A model-aircraft servo needs its underside closed against fuel mist and dust. Datum: centre of the base, x lengthwise, z up, in mm.

- The housing above ends at z 3.2; its rim is 40.2×20.2 outside and 37.6×17.6 inside. A 0.6 mm rubber cord seals the joint.
- Four 2 mm screws, plain under the head, enter from below at 34.8×14.8, with heads 3.4 across and 1.1 high and a 2×0.5 O-ring under each. Nothing may stand below z 0.
- The motor's end is at z 1.5, x 10.05, 13 across.
- A circuit board, 17 wide, has its underside at z 6.4. It must not drop when the servo is knocked. Its edges are free of components at x -13.2 and 2.4.
- A rubber lead bush, 7.2 wide over its flange, sits on the rim at the -x end.
- 20,000 a year; -10 to 45 °C.

At this volume a single PA6-GF30 moulding does the whole job with no machining. It is fed through its side, so the underside stays flat.

The floor is 1.1 mm thick, which leaves 0.4 mm under the motor. The rim is 2.2 mm wide, enough for a lip that centres the housing with 0.05 mm of play a side and for the cord's groove. That groove is 0.45 mm deep and squeezes the cord by 25%. The lip is interrupted over 7.6 mm for the lead bush.

Each screw head sinks into a 3.5 mm bore, 1.3 mm deep. Above it a 2.8 mm gland squeezes the O-ring against the screw: 0.5 mm of cord in a 0.4 mm gap. The head then bears on a ring only 0.3 mm wide, so the screws must be tightened gently.

Four 1.2 mm square posts end 0.3 mm below the board and catch it in a knock.

CAD program (build123d, mm):

```python
"""Bottom cover."""

from build123d import *

CASE_L = 40
CASE_W = 20
CASE_R = 1.4
EDGE_R = 0.6
Z_COVER = 3.2
DRAFT = 1
STEEP_DRAFT = 5
WALL, FLOOR, INSIDE_R = 1.2, 1.1, 0.4
ROOM_L, ROOM_W = CASE_L - 2 * WALL, CASE_W - 2 * WALL
FIT = 0.05
LEAD_IN = 0.3
SCREW_PITCH, POST_R = (34.8, 14.8), 2
SCREW_CLEAR_D = 2.2
HEAD_BORE_D = 3.5
HEAD_BORE_DEPTH = 1.3
HEAD_GLAND_D = 2.8
HEAD_GLAND_DEPTH = 0.6
LIP_T = 0.95
LIP_H = 0.7
WELL_L, WELL_W = ROOM_L - 2 * (FIT + LIP_T), ROOM_W - 2 * (FIT + LIP_T)
GROOVE_W = 0.8
GROOVE_DEPTH = 0.45
GROOVE_R = 1
Z_BOARD = 6.4
BOARD_GAP = 0.3
LEDGE_XS = (-13.2, 2.4)
LEDGE_Y = 7.7
NOTCH_W = 6
GROMMET_SQUEEZE = 0.2
FLANGE = 0.6
UP = (Align.CENTER, Align.CENTER, Align.MIN)


def level(z):
    return Plane.XY.offset(z)


def between_posts(length, width, post_r=POST_R):
    """A room's plan, less the four screw posts in its corners."""
    with BuildSketch() as plan:
        Rectangle(length, width)
        reach = CASE_W / 2 - SCREW_PITCH[1] / 2
        with GridLocations(SCREW_PITCH[0] + 2 * reach, SCREW_PITCH[1] + 2 * reach, 2, 2):
            RectangleRounded(2 * (post_r + reach), 2 * (post_r + reach), post_r, mode=Mode.SUBTRACT)
    return plan.sketch


def lips():
    """The plan of the four lips that centre one case part in the next."""
    inset = 2 * (POST_R + INSIDE_R)
    with BuildSketch() as plan:
        with GridLocations(0, WELL_W + LIP_T, 1, 2):
            Rectangle(SCREW_PITCH[0] - inset, LIP_T)
        with GridLocations(WELL_L + LIP_T, 0, 2, 1):
            Rectangle(LIP_T, SCREW_PITCH[1] - inset)
    return plan.sketch


def ring_groove():
    """The plan of a sealing ring's groove, just outside the lips."""
    length, width = ROOM_L - 2 * FIT, ROOM_W - 2 * FIT
    with BuildSketch() as plan:
        RectangleRounded(length + 2 * GROOVE_W, width + 2 * GROOVE_W, GROOVE_R + GROOVE_W)
        RectangleRounded(length, width, GROOVE_R, mode=Mode.SUBTRACT)
    return plan.sketch


with BuildPart() as cover:
    with BuildSketch(level(Z_COVER)):
        RectangleRounded(CASE_L, CASE_W, CASE_R)
    extrude(amount=-Z_COVER, taper=DRAFT)
    fillet(cover.edges().group_by(Axis.Z)[0], EDGE_R)
    extrude(level(Z_COVER) * between_posts(WELL_L, WELL_W, HEAD_BORE_D / 2 + FLOOR), FLOOR - Z_COVER, taper=DRAFT, mode=Mode.SUBTRACT)
    fillet(cover.edges().filter_by_position(Axis.Z, FLOOR - FIT, FLOOR + FIT), LEAD_IN)
    with BuildSketch(level(Z_COVER)):
        add(lips())
        with Locations((-CASE_L / 2, 0)):
            Rectangle(4 * WALL, NOTCH_W + 2 * (FLANGE + GROMMET_SQUEEZE), mode=Mode.SUBTRACT)
    extrude(amount=LIP_H, taper=STEEP_DRAFT)
    extrude(level(Z_COVER) * ring_groove(), -GROOVE_DEPTH, mode=Mode.SUBTRACT)
    # Four posts catch the board in a knock.
    with BuildSketch(level(FLOOR)):
        with Locations(*((x, 0) for x in LEDGE_XS)), GridLocations(0, 2 * LEDGE_Y + WALL / 2, 1, 2):
            Rectangle(WALL, WALL)
    extrude(amount=Z_BOARD - BOARD_GAP - FLOOR, taper=DRAFT)
    # Screw holes, each with a gland for the ring under its head
    with GridLocations(*SCREW_PITCH, 2, 2):
        Cylinder(SCREW_CLEAR_D / 2, Z_COVER, align=UP, mode=Mode.SUBTRACT)
        Cylinder(HEAD_BORE_D / 2, HEAD_BORE_DEPTH, align=UP, mode=Mode.SUBTRACT)
        Cylinder(HEAD_GLAND_D / 2, HEAD_BORE_DEPTH + HEAD_GLAND_DEPTH, align=UP, mode=Mode.SUBTRACT)

result = cover.part
```
